A pool robot's flat top deck roofs its suction chamber (0.07 bar) outdoors; 30,000 a year. Places are (x, y, z) in mm from one datum. It fills a 297 mm square frame opening at (0, 14), corners 33.5 front and 45.5 rear, front bowed to radius 850, from a ledge at z 168.5 to z 180; 3.5 mm screws rise at (±100, −120), (±95, 150), (−44, 150). Through it pass a filter well, 258x136 inside at (0, −37) with a 7x2 flange at its front and sides only, as its rear wall rises past the deck; a 68 mm duct at (0, 90); a 21 mm cable plug at (−74, 140); 14.4 mm sprung lifters at (±39, −122); and a 31 mm lid tongue at (0, −126), latched below by a rocker on the chassis' shelf at z 150. The deck keeps the rocker's 4 mm pins, at (±17.5, −127.5, 154), down in their open saddles. On it sit 58x50 floats at (±69, 91), 4 mm hinge pins at (±119, 86, 188) whose 22 mm arms sweep 52 mm radius, and a pump cover, screwed at (±76, 57), (±100, 126), (−44, 138), lifting with 135 N. Air must leave through the deck as the robot sinks.

The deck is a roof with many openings, and each opening could leak suction. ASA stands the sun, and at this volume one injection moulding can carry all the seats.

The plate is 2.5 mm thick with a skirt down to the ledge. The well's flange lies in a 2 mm recess, so it ends flush. The hinge arms need open slots, so each slot gets a closed trough below, of 53 mm inner radius and 1.8 mm wall, with a 2.5 mm drain hole. A rib wall behind the tongue, with two side walls, parts the latch's room from the suction in the same way. Two slots of 10x3.5 mm at (±30, 140) stay open for the air; at 0.07 bar they also let in about 9 litres of water a minute.

The hinge pins lie in saddles open upward, which a plain two-plate mould can form; the pump cover closes them. The pump cover's screws sit in hollow towers, driven from below and hidden. The cable's 135 N comes in near (−74, 140), and the deck screws at x −95 and −44 stand on either side of it. Fences 6 mm high grip the floats.

CAD program (build123d, mm):

```python
"""Deck."""

import math
from functools import cache
from build123d import *

WALL = 2.5
RIB = 1.8
DRAFT = 0.6
SLOPE = math.tan(math.radians(DRAFT))
COVE, RIB_COVE = WALL / 2, 0.6  # radii of the inside corners between walls, and at the roots of ribs
GATE_POCKET = (10, 6, 0.8)  # in the deck, under the vestige of the pump cover's gate
BOSS_D, PILOT_D, CLEAR_D = 7.5, 2.8, 3.9  # tapping screw 3.5
SHELF_Z = 150
DECK_Z, DECK_HALF, DECK_FRONT, DECK_REAR = 180, 148, -134, 162
DECK_CORNERS, DECK_BOW = (33, 45), 850
LEDGE_Z = 168.5
DECK_SCREWS = [(-100, -120), (100, -120), (-95, 150), (95, 150), (-44, 150)]  # one on each side of the cable's entry
LIP_Y = 42
HOOD_SCREWS = [(-76, 57), (76, 57), (-100, 126), (100, 126), (-44, 138)]
HOOD_BOSS_Z = 191
FLOAT_AT, FLOAT_SIZE = (69, 91), (58, 50, 24)
ENTRY_AT = (-74, 140)
ENTRY_D = 22
VENT_SIZE = (10, 3.5)
DECK_VENTS = ((30, 140),)
PUMP_Y = 90
HINGE_Y = 86
HINGE_Z = 188
ARM_X = 119
ARM_W = 22
ARM_OUT = 52
HINGE_PIN = (4, 30)
TONGUE_Y = -126
SLOT_HALF, SLOT_FRONT, SLOT_REAR = 16.2, -130, -122.8
ROCKER_Y, ROCKER_Z, ROCKER_PIN = TONGUE_Y - 1.5, 154, 4  # the latch rocks on pins right under the barb
ROCKER_TOP = 174.5
HOOK_HALF = 10.5
ROCKER_ARM_X = (12, 15.5)
LATCH_ROOM = (52.6, -108.6)
LIFTER_X = 39
LIFTER_Y = -122
LIFTER_D = 14.4
LIFTER_COLLAR_Z = 167.5
FILTER_Y = -37
FILTER_WALL = 2
WELL_TOP = (129, 68, DECK_Z)
WELL_FLANGE = 7
DUCT_R = 32


def cos(degrees):
    return math.cos(math.radians(degrees))


def sin(degrees):
    return math.sin(math.radians(degrees))


def outline(half, front, rear, corners, bow=None, z=0):
    """A plan with round corners (front, rear); bow is the radius of a bowed front."""
    r, back = corners if isinstance(corners, tuple) else (corners, corners)
    turn = math.degrees(math.asin((half - r) / (bow - r))) if bow else 0
    centre = front + bow - (bow - r) * cos(turn) if bow else front + r
    nose = Vector(half - r + r * sin(turn), centre - r * cos(turn), z)
    bend = Vector(half - r + r * sin(45), centre - r * cos(45), z)
    heel = Vector(half - back + back * sin(45), rear - back + back * cos(45), z)
    side, flank, tail = Vector(half, centre, z), Vector(half, rear - back, z), Vector(half - back, rear, z)
    left = lambda *points: [Vector(-p.X, p.Y, p.Z) for p in points]
    arc, line = Edge.make_three_point_arc, Edge.make_line
    first = arc(*left(nose), (0, front, z), nose) if bow else line(*left(nose), nose)
    return Face(Wire([first, arc(nose, bend, side), line(side, flank), arc(flank, heel, tail), line(tail, *left(tail)),
                      arc(*left(tail, heel, flank)), line(*left(flank, side)), arc(*left(side, bend, nose))]))


def pad(x, y, long, wide, corner, z=0):
    """A rounded rectangle about x, y."""
    return outline(long / 2, y - wide / 2, y + wide / 2, corner, z=z).translate((x, 0, 0))


def polygon(points, plane=Plane.XY):
    """A face that looks along the plane's normal."""
    clockwise = sum((b[0] - a[0]) * (b[1] + a[1]) for a, b in zip(points, [*points[1:], points[0]])) > 0
    return Face(Wire.make_polygon([plane.from_local_coords(p) for p in (points[::-1] if clockwise else points)]))


def stadium(long, wide, x=0, y=0, z=0):
    with BuildSketch() as sketch:
        SlotOverall(long, wide)
    return sketch.face().translate((x, y, z))


def prism(face, height, draft=DRAFT):
    """A level face raised (or sunk, if height is negative); it narrows toward its far end."""
    face = face if face.normal_at().Z * height > 0 else -face
    return Solid.extrude_taper(face, (0, 0, height), draft) if draft else Solid.extrude(face, (0, 0, height))


def block(x0, x1, y0, y1, z0, z1, draft=DRAFT):
    """A rib or pocket from its root at z0 to its tip at z1."""
    return prism(polygon([(x0, y0), (x1, y0), (x1, y1), (x0, y1)], Plane.XY.offset(z0)), z1 - z0, draft)


def rib(x0, x1, y0, y1, z0, z1):
    """The same, with its sizes at the tip."""
    grow = abs(z1 - z0) * SLOPE
    return block(min(x0, x1) - grow, max(x0, x1) + grow, min(y0, y1) - grow, max(y0, y1) + grow, z0, z1)


def cone(x, y, z0, z1, d0, d1):
    plane = Plane((x, y, z0), x_dir=(1, 0, 0), z_dir=(0, 0, z1 - z0))
    return Solid.make_cylinder(d0 / 2, abs(z1 - z0), plane) if d0 == d1 else Solid.make_cone(d0 / 2, d1 / 2, abs(z1 - z0), plane)


def post(x, y, z0, z1, d):
    """A boss, or the core pin of a bore, from its root at z0 to its tip at z1, where it is d across."""
    return cone(x, y, z0, z1, d + 2 * SLOPE * abs(z1 - z0), d)


def hole(x, y, z0, z1, d):
    return cone(x, y, z0, z1, d, d)


def inside_corners(part, z=None):
    """The sharp inside corners of a piece; with z, those that lie level at that height."""
    sides, corners = {}, ShapeList()
    for face in part.faces():
        for edge in face.edges():
            sides.setdefault(edge, []).append((face, edge))
    for (face, edge), (other, _) in (pair for pair in sides.values() if len(pair) == 2):
        if z is None or all(abs((edge @ t).Z - z) < 0.01 for t in (0, 0.5, 1)):
            first, second = face.normal_at(edge @ 0.5), other.normal_at(edge @ 0.5)
            if first.get_angle(second) > 30 and first.cross(second).dot(edge % 0.5) < 0:
                corners.append(edge)
    return corners


def rooted(feature, z, radius):
    """What stands or hangs on a level face at z, with a radius at its root."""
    room = feature.bounding_box()
    back = z - math.copysign(20, room.center().Z - z)
    ground = block(room.min.X - 5, room.max.X + 5, room.min.Y - 5, room.max.Y + 5, z, back, 0)
    with BuildPart() as body:
        add([feature, ground])
        fillet(inside_corners(body.part, z), radius)
        add(ground, mode=Mode.SUBTRACT)
    return body.part


def pilot(x, y, mouth, floor, d):
    """The core hole of a tapping screw, with its lead-in."""
    way, wide = math.copysign(0.5, floor - mouth), d + 0.1
    return cone(x, y, mouth, floor, wide, wide - 2 * SLOPE * abs(floor - mouth)) + cone(x, y, mouth, mouth + way, d + 1, d)


def screw_cup(x, y, under, top):
    """A tower on a wall, and the pocket and hole from below in which a screw sits."""
    return post(x, y, under + 1, top, 12), post(x, y, under - 1, top - WALL, 7.8) + hole(x, y, under, top + 1, CLEAR_D)


def across(solid, y, z, side=1):
    """A feature drawn along z, laid along x on the right or left side."""
    return Plane((0, y, z), x_dir=(0, 1, 0), z_dir=(side, 0, 0)).location * solid


def saddle(d, x0, x1, y, z):
    """A slot along x for a pin of d, open upward."""
    return across(Solid.extrude(stadium(d + 12, d, 6, 0, x0).rotate(Axis.Z, 90), (0, 0, x1 - x0)), y, z)


def both(*solids):
    """Features of the right side, and their mirror images."""
    return [*solids, *(s.mirror(Plane.YZ) for s in solids)]


def vents(places, z0, z1):
    """Slots for air at these places and their mirror images."""
    return both(*[prism(stadium(*VENT_SIZE, x, y, z0), z1 - z0, 0) for x, y in places])


def deck_plan(inset, z):
    return outline(DECK_HALF - inset, DECK_FRONT + inset, DECK_REAR - inset, tuple(r - inset for r in DECK_CORNERS), DECK_BOW - inset, z)


def well_plan(grow, z):
    """The well's mouth, grown outward."""
    return pad(0, FILTER_Y, 2 * (WELL_TOP[0] + grow), 2 * (WELL_TOP[1] + grow), 14 + grow, z)


ROCKER_LUG_X, ROCKER_LUG_TOP = ROCKER_ARM_X[1] + 2, ROCKER_Z + ROCKER_PIN / 2
LATCH_ROOM_FRONT = DECK_FRONT + 1.7
WELL_REAR = FILTER_Y + WELL_TOP[1]
LUG_X = [ARM_X + s * (ARM_W / 2 + 2.4) for s in (-1, 1)]  # the lugs that carry the hinge pins
FORK_TIP = HINGE_Z - 1  # the pins lie in saddles of these lugs, and in forks of the pump cover


def pin_saddle():
    return saddle(HINGE_PIN[0] + 0.2, LUG_X[0] - 3, LUG_X[1] + 3, HINGE_Y, HINGE_Z)


def arm_trough(depth):
    """The trough in which the right hinge arm swings, depth under its outer face; it keeps the arm's slot from the suction."""
    half, r = ARM_W / 2 + 0.35 + RIB - depth, ARM_OUT + 1 + RIB - depth
    sides = rib(ARM_X - half, ARM_X + half, WELL_REAR + 2.4 - 4 * depth, HINGE_Y + 21 - depth, DECK_Z - 1 + depth, HINGE_Z - r - 1)
    with BuildPart() as trough:
        add(sides & across(hole(0, 0, ARM_X - 20, ARM_X + 20, 2 * r), HINGE_Y, HINGE_Z))
        fillet(trough.edges().filter_by(lambda edge: edge.center().Z < LEDGE_Z), 1.5 * RIB - depth)
    return trough.part


def gate_pocket(grow=0):
    wide, long, deep = GATE_POCKET
    return prism(pad(0, LIP_Y + 1, wide + 2 * grow, long + 2 * grow, 2, DECK_Z + 1), -1 - deep - grow)


@cache
def make_deck():
    under, seat, rear = DECK_Z - WALL, DECK_Z - FILTER_WALL, WELL_REAR + FILTER_WALL + 0.8
    room_x, room_y, sole = *LATCH_ROOM, SHELF_Z + 0.1
    with BuildPart() as deck:
        add(prism(deck_plan(0, DECK_Z), LEDGE_Z - DECK_Z))
        chamfer(deck.edges().group_by(Axis.Z)[0], 0.7)  # it leads into the frame, and clears the radius at its ledge
        add(prism(deck_plan(2.3, LEDGE_Z - 1), under - LEDGE_Z + 1), mode=Mode.SUBTRACT)
        fillet(inside_corners(deck.part), COVE)
        add(rooted(prism(well_plan(WELL_FLANGE + 2.6, under + 1), seat - WALL - under - 1) & block(-150, 150, -130, rear + 2, 170, 182, 0), under, COVE))
        add([rooted(post(x, y, under + 1, LEDGE_Z, BOSS_D), under, RIB_COVE) for x, y in DECK_SCREWS])
        add(both(post(LIFTER_X, LIFTER_Y, under + 1, LIFTER_COLLAR_Z, LIFTER_D + 4)))
        add([rib(-room_x, room_x, room_y - 1.3, room_y, under + 1, sole), *both(rib(room_x - 1.3, room_x, LATCH_ROOM_FRONT + 0.3, room_y, under + 1, sole))])
        add(rooted(rib(-room_x, room_x, room_y - 1.3, room_y, under + 1, sole), seat - WALL, RIB_COVE))
        add(both(prism(pad(*FLOAT_AT, FLOAT_SIZE[0] + 3.4, FLOAT_SIZE[1] + 3.4, 6.5, DECK_Z - 1), 7)))  # fences that grip the floats
        add(both(prism(pad(*FLOAT_AT, FLOAT_SIZE[0] - 0.6, FLOAT_SIZE[1] - 0.6, 4.6, DECK_Z + 7), -7)), mode=Mode.SUBTRACT)
        fillet(inside_corners(deck.part, DECK_Z), RIB_COVE)
        add(both(*[rib(x - 1.4, x + 1.4, HINGE_Y - 7, HINGE_Y + 7, DECK_Z - 1, FORK_TIP - 0.1) for x in LUG_X]))
        add(both(pin_saddle()), mode=Mode.SUBTRACT)
        add(prism(well_plan(FILTER_WALL + 0.5, DECK_Z + 1), -6, 0), mode=Mode.SUBTRACT)
        add(both(arm_trough(0), rooted(arm_trough(0), under, RIB / 2) & block(0, 150, rear, 150, 170, 182, 0)))
        add(prism(well_plan(WELL_FLANGE + 0.4, DECK_Z + 1), seat - DECK_Z - 1, 0) & block(-150, 150, -130, rear, 170, 182, 0), mode=Mode.SUBTRACT)
        add(both(arm_trough(RIB), hole(ARM_X, HINGE_Y, HINGE_Z - ARM_OUT - 5, HINGE_Z - ARM_OUT, 2.5)), mode=Mode.SUBTRACT)
        add(both(block(ARM_X - ARM_W / 2 - 0.9, ARM_X + ARM_W / 2 + 0.9, WELL_REAR, WELL_REAR + 5, DECK_Z + 1, seat, 0)), mode=Mode.SUBTRACT)
        add(both(rib(ROCKER_LUG_X - 0.2, ROCKER_LUG_X + 1.4, LATCH_ROOM_FRONT + 0.3, ROCKER_Y + 3, under + 1, ROCKER_LUG_TOP + 0.05)))  # over the rocker's pins
        add([block(-SLOT_HALF, SLOT_HALF, SLOT_FRONT, SLOT_REAR, under - 1, DECK_Z + 1, 0), gate_pocket()], mode=Mode.SUBTRACT)
        add(block(-HOOK_HALF - 1, HOOK_HALF + 1, DECK_FRONT - 2, DECK_FRONT + 3.4, LEDGE_Z - 1, ROCKER_TOP + 0.3), mode=Mode.SUBTRACT)
        add(both(post(LIFTER_X, LIFTER_Y, LIFTER_COLLAR_Z - 1, DECK_Z + 1, LIFTER_D + 0.5)), mode=Mode.SUBTRACT)
        add(both(cone(LIFTER_X, LIFTER_Y, LIFTER_COLLAR_Z, LIFTER_COLLAR_Z + 1, LIFTER_D + 1.7, LIFTER_D + 0.5)), mode=Mode.SUBTRACT)
        add([pilot(x, y, LEDGE_Z, under + 0.3, PILOT_D) for x, y in DECK_SCREWS], mode=Mode.SUBTRACT)
        towers, pockets = zip(*[screw_cup(x, y, under, HOOD_BOSS_Z) for x, y in HOOD_SCREWS])
        add(towers)
        add(pockets, mode=Mode.SUBTRACT)
        add([hole(0, PUMP_Y, under - 1, DECK_Z + 1, 2 * DUCT_R + 4.6), hole(*ENTRY_AT, under - 1, DECK_Z + 1, ENTRY_D + 0.6), *vents(DECK_VENTS, under - 1, DECK_Z + 1)], mode=Mode.SUBTRACT)
    return deck.part


result = make_deck()
```
